Datum: centre of the shoulder ball; x along the arm, y forward, z up, in mm.

- Rear half of a toy robot's right arm, with shoulder ball, upper arm and hand. It meets the front half at y = 0.
- A lever blade, 4 thick and centred on y = 0, lies between the halves. It has holes of 2.9 at x 15.5 and 2.5 at x 24.
- The front half has a 2.9 hole at x 15.5 as far as y 4.8, and takes a 2.2 × 9.5 screw (head 4.2) at x 24.
- A fixed hood, inner radius 16, covers the ball, which turns ±27.5° about an axis through its centre, along (0.34, 0.55, 0.77). A fixed beam enters the ball from the body side, 7.7 to 3.75 below the centre along that axis; just above it a bar slides ±4.15. The arm's drive slips at 0.03 N m, and a forced arm stops at ±29.5°, where the edges of its window meet the beam.
- A clear finger piece, 2.6 thick with 4.5 fingers, passes through x 48.8, z −1.8, droops 14° and reaches 7.5 back from there. Its rearmost finger is at y −3.2; its rear edge runs from y −3.4 at the back to −4.4 at the fingers.
- Lamp leads run inside.
- 30 N at the fingertips; indoors; 100,000 a year.

The arm is a hollow shell round a lever, so I split it lengthwise and mould this half in ABS with a 1.5 mm wall. The ball has a radius of 15.5 mm and clears the hood by 0.5 mm.

Short of the arm's stops, the load must reach the lever, not the thin shell. Two posts end at y −2 and clamp the blade. One carries a peg, 2.68 mm at its tip, through the blade and 2.2 mm into the front half, which sets blade and halves to each other. The other takes the screw from behind: its head lies in a well, on 1.1 mm of plastic, which leaves 9.5 − 1.1 − 4 = 4.4 mm of screw in the front half.

A wedge-shaped window on the body side lets the beam in as the arm swings. The hood hides it. Its edges also stop a forced arm, and there the shell does take the load: 30 N × 65 mm / 14 mm ≈ 140 N on about 6 mm² of edge, or 23 MPa, where ABS yields near 40 MPa. The edge in this half is pushed rearward too, away from the front half, and only the one screw holds it; that has to be tried with 30 N at the fingertips before the tool is cut.

In the hand, a slot passes the fingers, and a notched rib holds the edge of the clear piece. A square lower rear corner of the slot would break through the skin by about 0.1 mm at the end of the hand. It has a 2 mm radius, which leaves about 0.6 mm at the thinnest and still clears the round finger. Half of a raised oval marks the back of the hand; the front half carries the rest.

CAD program (CadQuery, mm):

```python
"""Right arm rear."""

import math
import cadquery as cq

DRAFT = 0.7
CLEAR = 2.5
WELL_BORE = 4.8
WELL_D = 7
BALL_R = 15.5
SHOULDER_LEAN, ARM_HEADING = 40, 32  # the shoulder axes lean forward; the arms point forward of sideways
UPPER_ARM = [(9, 7.3, 7.3, -7.2, 5.8), (16, 7.8, 7.8, -7.3, 6.6), (23, 8.9, 8.9, -7.2, 8.1), (30, 9.3, 9.3, -6.9, 8.6), (38, 7.6, 7.6, -5.2, 7)]
HAND = [(33.5, 6.5, 6.5, -4.4, 6), (36, 9.4, 9.6, -6.6, 8.2), (40.5, 11.3, 12, -8.2, 9), (46, 12, 13.3, -9, 8.6), (50.8, 11, 13.5, -9, 7.2), (54.5, 9, 12.8, -8.4, 4.6), (57.3, 6.8, 11.4, -7.4, 1.2)]
ARM_SCREW_X, ARM_PEG_X, ARM_PEG_D, BLADE_T, ARM_SEAT, ARM_WINDOW = 24, 15.5, 2.8, 4, 1.1, 54
PALM_X, PALM_Z, PALM_DROOP, FINGER_D = 48.8, -1.8, 14, 4.5
FINGERS = [(-3.2, 15.3), (1, 16.6), (5.2, 16.6), (9.4, 14.8)]  # across the palm, length
PALM_T = 2.6
SLOT_R = 2  # keeps the lower rear corner of the finger slot inside the skin
PAD_X, PAD_A, PAD_B, PAD_H = 46, 8, 7.6, 0.9  # the oval on the back of the hand
SLOPE = math.tan(math.radians(DRAFT))


def sin(angle):
    return math.sin(math.radians(angle))


def cos(angle):
    return math.cos(math.radians(angle))


SHOULDER_AXIS = (0, sin(SHOULDER_LEAN), cos(SHOULDER_LEAN))
PALM = cq.Plane(origin=(PALM_X, 0, PALM_Z), xDir=(cos(PALM_DROOP), 0, -sin(PALM_DROOP)), normal=(0, -1, 0))


def boss(tip, root, d):
    """A round post, d across at its tip and drafted toward its root."""
    tip, root = cq.Vector(*tip), cq.Vector(*root)
    length = (root - tip).Length
    return cq.Workplane(obj=cq.Solid.makeCone(d / 2, d / 2 + SLOPE * length, length, tip, root - tip))


def bore(mouth, floor, d):
    """A cored hole, d across at its floor and drafted toward its mouth."""
    return boss(floor, mouth, d)


def raised(plane, u0, u1, v0, v1, height, slope=SLOPE):
    """A rectangle raised from a workplane, with draft."""
    width, depth, less = u1 - u0, v1 - v0, 2 * slope * height
    return (
        plane.center((u0 + u1) / 2, (v0 + v1) / 2)
        .rect(width, depth)
        .workplane(offset=height)
        .rect(width - less, depth - less)
        .loft(ruled=True)
    )


def arch(x, a0, a1, height, full=2.2, foot=0.0, lean=0.02):
    """Half a section at x, from a0 over its crown to a1; full: 2 is an ellipse, more is squarer."""
    middle, half, points = (a0 + a1) / 2, (a1 - a0) / 2, []
    for k in range(13):
        c, s = cos(180 - 15 * k), abs(sin(15 * k))
        r = (abs(c) ** full + s ** full) ** (-1 / full)
        points.append((-(foot + (height - foot) * s * r), middle + (half - lean * height * s * r) * c * r))
    ways = [(-way * (height - foot) * 0.26, lean * height * 0.26) for way in (1, -1)]
    return (
        cq.Workplane("YZ", origin=(x, 0, 0))
        .spline(points, tangents=ways, parameters=list(range(13)), scale=False)
        .close()
        .val()
    )


def limb(rows, by=0.0):
    """The rear half of the upper arm or of the hand; by is negative for the room inside."""
    sections = []
    for k, (x, rear, _, z0, z1) in enumerate(rows):
        if rows is HAND and k == len(rows) - 1:
            x += 1.4 * by
        sections.append(arch(x, z0 - by, z1 + by, rear + by, foot=-0.5 if by < 0 else 0))
    return cq.Workplane(obj=cq.Solid.makeLoft(sections))


seat = -BLADE_T / 2
screw_post = boss((ARM_SCREW_X, seat, 0), (ARM_SCREW_X, -12, 0), WELL_D - 0.3)
peg_post = boss((ARM_PEG_X, seat, 0), (ARM_PEG_X, -12, 0), 4.2)

half = cq.Workplane("XZ").rect(60, 60).extrude(30)
wedge = [(0, 0), (-30 * cos(ARM_WINDOW), 30 * sin(ARM_WINDOW)), (-30, 0), (-30 * cos(ARM_WINDOW), -30 * sin(ARM_WINDOW))]
window = (  # hidden under the hood
    cq.Workplane(cq.Plane(origin=(0, 0, 0), xDir=(1, 0, 0), normal=SHOULDER_AXIS))
    .workplane(offset=-8)
    .polyline(wedge)
    .close()
    .extrude(13.4)
    .rotate((0, 0, 0), (0, 0, 1), -ARM_HEADING)
)
oval = (
    cq.Workplane("XY", origin=(PAD_X, 0, 3))
    .ellipse(PAD_A + 0.8, PAD_B + 0.8)
    .workplane(offset=8)
    .ellipse(PAD_A - 0.8, PAD_B - 0.8)
    .loft()
)
pad = limb(HAND, PAD_H).intersect(oval)

edge, grip = 4.25, PALM_T / 2 + 0.06  # a notched rib holds the edge of the light guide
notch = cq.Workplane(PALM).workplane(offset=edge - 3).center(3, 0).rect(6, 2 * grip).extrude(3)
rib = raised(cq.Workplane(PALM).workplane(offset=edge - 2), 2.4, 3.4, -2.6, 2.6, 12, -SLOPE).cut(notch)

room = (
    cq.Workplane("XY")
    .sphere(BALL_R - 1.5)
    .union(limb(UPPER_ARM, -1.5))
    .union(limb(HAND, -1.5))
    .cut(screw_post)
    .cut(peg_post)
    .cut(rib)
)

slot = FINGER_D / 2 + 0.2
opening = (
    raised(cq.Workplane(PALM).workplane(offset=-1), 5.4, 20, -slot, slot, 1 + slot - FINGERS[0][0], 0.009)
    .faces("<Y")
    .edges("<Z")  # the lower rear one
    .fillet(SLOT_R)
)

hand = limb(HAND).intersect(raised(cq.Workplane("XZ"), 0, HAND[-1][0] - 0.1, -30, 30, 20, 0.1))
arm = (
    cq.Workplane("XY")
    .sphere(BALL_R, direct=cq.Vector(0, 0.3, 1))
    .intersect(half)
    .union(limb(UPPER_ARM))
    .union(hand)
    .union(pad)
    .cut(room)
    .cut(window)
    .cut(opening)
)

arm = (
    arm.cut(bore((ARM_SCREW_X, -12, 0), (ARM_SCREW_X, seat - ARM_SEAT, 0), WELL_BORE - 0.3))
    .cut(cq.Workplane("XZ", origin=(ARM_SCREW_X, 0, 0)).circle(CLEAR / 2).extrude(5))
    .union(boss((ARM_PEG_X, 2.2 - seat, 0), (ARM_PEG_X, seat, 0), ARM_PEG_D - 0.12))
)

result = arm
```
